The brush roller of a robot vacuum is an extruded tube that the owner takes out to cut off hair. This part closes its driven end and picks up the torque.

Distances run outward from the tube's end face:
- Tube: PP, 21 mm across, with an 8 mm square bore. Four grooves run along its outside, opposite the bore's corners, and the floors of opposite grooves lie 15 mm apart. The part must never come out of it.
- Drive socket: 6.1 mm square, its mouth at 7.5 mm, open to 15.5.
- Drive plate in front of the socket: its face at 6.6 mm, with a round hole of 16.4 mm that is closed all round.
- The tunnel's end wall starts at 4.5 mm, with a passage 13 mm wide.
- To free the roller, the owner shifts it 5 mm lengthwise and then drops it out, so it must leave the socket and the drive plate within that.
- Nothing may reach beyond 38 mm diameter.
- Torque is 0.05 N·m in use and 0.25 N·m when jammed, at 1,200 rpm.
- Hair must be kept from creeping toward the bearing. 100,000 a year.

Torque comes in by one square and leaves by another, so the part is two square pegs with a disc between them, moulded in ABS in one shot.

The outer peg is 6 mm square and ends 11.4 from the tube. It enters the socket by 3.9, enough to drive. It reaches 4.8 past the face of the drive plate, so the 5 mm of shift frees it with 0.2 to spare, and it must not grow longer. When the roller jams it sees about 250 / (0.208 × 6³) = 6 MPa in torsion, well within ABS. A slight taper and rounded corners help it find the socket blind.

The inner peg is 8.06 square over its first 3 mm, which presses into the 8 mm bore. The remaining 7 mm are slimmer; they guide it in and take a cross pin. The press alone can't promise that the part never comes out: an extruded bore varies by 0.1 mm or more, so the 0.06 of squeeze can vanish, and PP slackens under what is left. In the robot the tunnel's wall stops the disc after 2.5 mm, but in the owner's hands only the pin does. With the peg pressed home, a 1.95 mm hole is drilled through tube and peg from one groove to the opposite one, 6 mm in from the end face, and a steel pin of 2 × 14 mm is driven in until both its ends lie 0.5 below the groove floors. A pull on the peg loads the pin crosswise and doesn't push it out. The tube's designer is asked to allow the hole. Both pegs are hollow to keep the walls even, and the hollows stop short of each other, so the middle stays closed.

The disc is 26 across, 2.5 beyond the tube all round, so hair has to climb over it. A collar of 11 mm behind it stays 1.5 clear of the wall.

The part in FreeCAD (millimetres):

```python
"""Roller drive end."""

import math
import FreeCAD as App
import Part
from FreeCAD import Vector

DRAFT, FINE_DRAFT = 1, 0.6  # walls; ribs and bores
CORE_L = 118
CORE_BORE = 8
DRIVE_SQUARE = 6
PLATE_X = 65.6
PIN_TIGHT = 1.95  # grips a steel pin of 2
PIN_INSET = 6  # from the tube's end face


def lean(height, angle):
    return height * math.tan(math.radians(angle))


def rectangle(length, width, z, corner=0):
    x, y = length / 2, width / 2
    if not corner:
        return Part.makePolygon([Vector(-x, -y, z), Vector(x, -y, z), Vector(x, y, z), Vector(-x, y, z), Vector(-x, -y, z)])
    p, q = x - corner, y - corner
    up = Vector(0, 0, 1)
    return Part.Wire([
        Part.makeLine(Vector(x, -q, z), Vector(x, q, z)),
        Part.makeCircle(corner, Vector(p, q, z), up, 0, 90),
        Part.makeLine(Vector(p, y, z), Vector(-p, y, z)),
        Part.makeCircle(corner, Vector(-p, q, z), up, 90, 180),
        Part.makeLine(Vector(-x, q, z), Vector(-x, -q, z)),
        Part.makeCircle(corner, Vector(-p, -q, z), up, 180, 270),
        Part.makeLine(Vector(-p, -y, z), Vector(p, -y, z)),
        Part.makeCircle(corner, Vector(p, -q, z), up, 270, 360),
    ])


def pad(length, width, z0, z1, corner=0, angle=DRAFT):
    """Stands the outline at z0 and narrows it toward z1."""
    inset = lean(abs(z1 - z0), angle)
    start = rectangle(length, width, z0, corner)
    end = rectangle(length - 2 * inset, width - 2 * inset, z1, corner - inset if corner else 0)
    return Part.makeLoft([start, end], True, True)


def post(d, z0, z1, angle=FINE_DRAFT):
    """Round post or hole, d across at z0 and narrowing toward z1."""
    height = abs(z1 - z0)
    way = Vector(0, 0, math.copysign(1, z1 - z0))
    return Part.makeCone(d / 2, d / 2 - lean(height, angle), height, Vector(0, 0, z0), way)


def roller_end():
    """The disc that keeps hair off the bearing, and the square that is pressed into the tube. The tube's end face is z = 0, and +z points outward."""
    end = post(26, 0, 2)
    end = end.fuse(post(11, 2, 3))
    end = end.fuse(pad(CORE_BORE + 0.06, CORE_BORE + 0.06, 0, -3, angle=0))
    end = end.fuse(pad(CORE_BORE - 0.1, CORE_BORE - 0.1, -3, -10, angle=1.5))
    end = end.cut(pad(CORE_BORE - 3.6, CORE_BORE - 3.6, -10, 0.8))
    return end.removeSplitter()


end = roller_end()
end = end.fuse(pad(DRIVE_SQUARE, DRIVE_SQUARE, 3, PLATE_X + 4.8 - CORE_L / 2, 0.6, angle=0.5))
end = end.cut(post(2.6, PLATE_X + 4.8 - CORE_L / 2, 3))

# the cross pin's hole, from corner to corner, drilled together with the tube
across = Vector(1, 1, 0).normalize()
end = end.cut(Part.makeCylinder(PIN_TIGHT / 2, 14, Vector(0, 0, -PIN_INSET) - across * 7, across))

result = end.removeSplitter()
Part.show(result)
```
